A vending vehicle's side door, 1.2 m wide, must stop at 110° before it strikes the bodywork.

Seen from above, with the hinge's axis as datum (inward, then along the shut door):
1. A post on the door stands at 13, 156 mm; one on the frame at 42, 156 mm.
2. Each post ends in a pin of 12 mm diameter, with 3.4 mm of height between its shoulder and a 16 mm washer.
3. The link turns on the door's post and must let the door move freely until it stops.
4. Someone leans on the open door's edge with 200 N.
5. With the door shut, 350 mm are free inward of the posts.

The place is damp, and the door opens several times a day. 200 a year.

Between shut and 110° the posts' distance grows from 29 to 276 mm. A flat bar with a hole for one pin and a long slot for the other follows that, and the slot's end is the stop.

The leaning person makes 200 N x 1.2 m = 240 N m. At 110° the bar's line passes the hinge at only 79 mm, so it is pulled with 3 kN. A bar 26 x 3 mm has 6.85 mm of steel on each side of the slot: 3,000 / (2 x 6.85 x 3) = 73 MPa. Beyond the slot 10 mm remain. That end is bent and hammered, hence S355.

The bar is 305 mm long. Hole and slot are 12.3 mm wide, and 3 mm of thickness leaves 0.4 mm under the washers. Laser cutting gives the whole outline in one go. Zinc plating suits sliding faces better than thick powder would.

CAD program (CadQuery, mm):

```python
"""Door stay. The end of its slot stops the door: 3 kN for a push of 200 N on the door's edge.
The origin is the middle of the hole for the door's post, on the bar's underside; x runs along the slot.
DOOR_PIVOT, STAY_X and STAY_Y are places on the vehicle: x points inward, y along the shut door."""

import math

import cadquery as cq

DOOR_PIVOT = (-484, 304)
DOOR_SWING = 110
STAY_X = (-471, -442)
STAY_Y = 460
STAY_PIN = 12
STAY = 3

pivot, (door, frame), wide = cq.Vector(*DOOR_PIVOT), (cq.Vector(x, STAY_Y) for x in STAY_X), STAY_PIN + 0.3
arm, swing = door - pivot, math.radians(DOOR_SWING)
swung = cq.Vector(
    arm.x * math.cos(swing) - arm.y * math.sin(swing),
    arm.x * math.sin(swing) + arm.y * math.cos(swing),
)
reach = (pivot + swung - frame).Length
start, end = (frame - door).Length - 4, reach - 0.15

stay = (
    cq.Workplane("XY")
    .moveTo((reach + 16 - 13) / 2, 0)
    .rect(reach + 16 + 13, 2 * 13)
    .extrude(STAY)
    .edges("|Z")
    .fillet(12)
)
hole = cq.Workplane("XY").circle(wide / 2).extrude(STAY)
slot = (
    cq.Workplane("XY")
    .moveTo((start + end) / 2, 0)
    .slot2D(end - start + wide, wide)
    .extrude(STAY)
)

result = stay.cut(hole).cut(slot)
```
